This piece closes the belt side of a planer's housing and holds two shafts and the guard's post.

- Datums: drum axis and housing face. Positions are (rearward, up) in mm.
- Bearings, already on their shafts: 32 x 10 mm at (0, 0); 30 x 9 mm at (90, -27). Their outer ends lie 10.5 mm from the face.
- Housing pilots for 3.5 mm screws: (-22.5, -28.5), (49, 8), (135, -10), (61, -54), (-40, -24). Pegs, 4 mm: (-26.5, -19), (69, 11).
- Belt cover screws, 3.5 mm: (45, -13.5), (129, -29), seated 13 mm out.
- Guard post: 7.94 mm, upright, 43 mm forward, 9.5 mm out; its collar rests 14 mm up. An M6 screw clamps it 10 mm below the drum axis. Side load 12 N, 27 mm above the collar's seat.
- Belt pull 41 N plus tension.
- Fan air leaves round the second shaft.
- Wood passes 24.5 mm up.
- Knives turn in a 56 mm circle round the drum axis and end 0.5 mm short of the housing face.
- 30,000 a year.

This piece does most to keep the belt's shafts apart, so I want metal that neither swells nor creeps: die-cast A380 aluminium. Casting also gives the bosses, air slots and post lug in one shot.

Both bearing seats are bored in one set-up, to 32.01 and 30.01 mm. That is a slip fit, because the bracket slides over bearings already on their shafts, and wide lead-ins at the mouths help it on. Each seat has a wall of at least 3 mm and ends in a lip that covers the bearing's outer ring.

The plate is 3 mm thick and its top edge lies 24 mm above the drum axis, just under the wood. Eight slots round the motor shaft let the air out. Two bosses 13 mm high take the belt cover's screws.

The post's socket is an 8 mm bore 31.5 mm long, which keeps the post upright with 0.06 mm of play. A boss across it is tapped M6 for the clamping screw.

CAD program (CadQuery, mm):

```python
"""Bearing bracket.

x runs rearward and y up; the drum axis stands at (-47, 162), and the housing face is z = 0.
It is built with its bosses toward +z and mirrored at the end, so in the result they point to -z.
"""

from math import radians, tan
import cadquery as cq

SOLE = 190
MAX_DEPTH = 3.5
HALF = 56.5
DRUM = (-47, 162)
MOTOR = (43, 135)
PILOT = 2.8
BRACKET_SCREWS = [(-69.5, 133.5), (2, 170), (88, 152), (14, 108), (-87, 138)]
BRACKET_PEGS, BRACKET_PEG_D = [(-73.5, 143), (22, 173)], 4
CUT_R = 28
BEARINGS = {"6000": (10, 26, 8), "6201": (12, 32, 10), "608": (8, 22, 7), "6200": (10, 30, 9)}
BRACKET_SEATS = [(at, BEARINGS[name][1] + 0.01) for at, name in [(DRUM, "6201"), (MOTOR, "6200")]]  # H7: outer rings slide in
PULLEY_Y = 67
BELT_TOP = SOLE - MAX_DEPTH - 0.5
BELT_SIDE = [(-80, BELT_TOP, 14), (-80, 126, 8), (-22, 128, 20), (12, 94, 20), (96, 98, 36), (96, 178, 20), (-30, BELT_TOP, 200)]
BRACKET_T = 3
BRACKET_BOSS = 13
BELT_COVER_SCREWS = [(-2, 148.5), (82, 133)]
POST = (-90, 66)
POST_FOOT = 145
POST_SEAT = 176
LUG_R = 7.5
LUG_FOOT = POST_FOOT - 0.5
GUARD_WING = (POST[0], 152)
WING_BOSS = 23.5


def outline(corners):
    """A polygon with a radius of its own at each corner."""
    points = [c[:2] for c in corners]
    sketch = cq.Sketch().polygon(points + points[:1])
    for x, y, *radius in corners:
        if any(radius):
            sketch = sketch.reset().vertices(cq.selectors.NearestToPointSelector((x, y, 0))).fillet(radius[0])
    return sketch.reset()


def rect(x0, y0, x1, y1, radius=0):
    return outline([(x0, y0, radius), (x1, y0, radius), (x1, y1, radius), (x0, y1, radius)])


def rounded(length, width, radius=0):
    return rect(-length / 2, -width / 2, length / 2, width / 2, radius)


def prism(sketch, start, end, draft):
    """The sketch drawn from one height to another, narrowing by the draft."""
    return cq.Workplane("XY", origin=(0, 0, start)).placeSketch(sketch).extrude(end - start, taper=draft)


def pin(at, d, start, end, draft=0.6):
    """A round boss or hole, d across at its start and narrowing toward its end."""
    origin, direction, length = cq.Vector(*at, start), cq.Vector(0, 0, end - start), abs(end - start)
    if not draft:
        return cq.Solid.makeCylinder(d / 2, length, origin, direction)
    return cq.Solid.makeCone(d / 2, d / 2 - length * tan(radians(draft)), length, origin, direction)


def lead_in(at, d, start, depth):
    """A chamfer at the mouth of a bearing's seat."""
    return pin(at, d + 2 * depth, start, start + depth + 0.5, 45)


# Bearing bracket, whose lug is the socket for the guard's post
post_z = POST[1] - HALF
lug = [(POST[0] - LUG_R, 0), (POST[0] + LUG_R, 0), (POST[0] + LUG_R - 0.3, post_z + LUG_R, 6), (POST[0] - LUG_R + 0.3, post_z + LUG_R, 6)]
ear = [(POST[0] - LUG_R + 1, POST_SEAT - 1), (POST[0] - LUG_R + 1, 131, 7), (-74, 131), (-74, POST_SEAT - 1)]

socket = (
    cq.Workplane("XZ", origin=(0, POST_SEAT, 0))
    .placeSketch(outline(lug))
    .extrude(POST_SEAT - LUG_FOOT)
    .intersect(prism(rect(-120, LUG_FOOT, -60, POST_SEAT + 2), 0, 20, 1.5))
)

bracket = (
    prism(outline(BELT_SIDE), 0, BRACKET_T, 2)
    .union(socket)
    .union(pin(GUARD_WING, 13, post_z, WING_BOSS, 2))
    .cut(pin(GUARD_WING, 4.8, WING_BOSS, post_z + 5.5, 2))
    .union(prism(outline(ear), 0, BRACKET_T, 2))
)
for at, d in BRACKET_SEATS:
    bracket = bracket.union(pin(at, d + 7, 1, BRACKET_BOSS, 2))
    bracket = bracket.cut(pin(at, d - 5, BRACKET_BOSS + 1, -1, 2))
for at in BELT_COVER_SCREWS:
    bracket = bracket.union(pin(at, 8, 1, BRACKET_BOSS, 2))
    bracket = bracket.cut(pin(at, PILOT, BRACKET_BOSS - 8.5, BRACKET_BOSS, -1))
for at in BRACKET_SCREWS:
    bracket = bracket.cut(pin(at, 4.2, BRACKET_T + 1, -1, 2))

# air outlets
outlet = prism(rounded(11, 12, 3), BRACKET_T + 1, -1, 3).val()
bracket = bracket.cut(
    cq.Workplane("XY", origin=(*MOTOR, 0))
    .polarArray(27, 0, 360, 8)
    .eachpoint(lambda loc: outlet.moved(loc), True)
)

# the hollows in its inner face
for at, d in BRACKET_SEATS:
    bracket = bracket.cut(pin(at, d, -1, PULLEY_Y - HALF, 0))
    bracket = bracket.cut(lead_in(at, d, -1, 2.3))
bracket = bracket.cut(pin(DRUM, 2 * CUT_R + 4, -1, 0.5, 3))
bracket = bracket.cut(prism(rect(POST[0] - 4.5, LUG_FOOT + 3, POST[0] + 4.5, POST_SEAT - 4, 1), -1, 3, 3))

for at in BRACKET_PEGS:
    bracket = bracket.cut(pin(at, BRACKET_PEG_D + 0.2, -1, BRACKET_T + 1, 0))
post_bore = (
    cq.Workplane("XZ", origin=(POST[0], POST_SEAT, post_z))
    .circle(8 / 2)
    .extrude(POST_SEAT - LUG_FOOT + 1)
)
bracket = bracket.cut(post_bore).cut(pin(GUARD_WING, 6, post_z, WING_BOSS, 0))

result = bracket.mirror("XY")
```
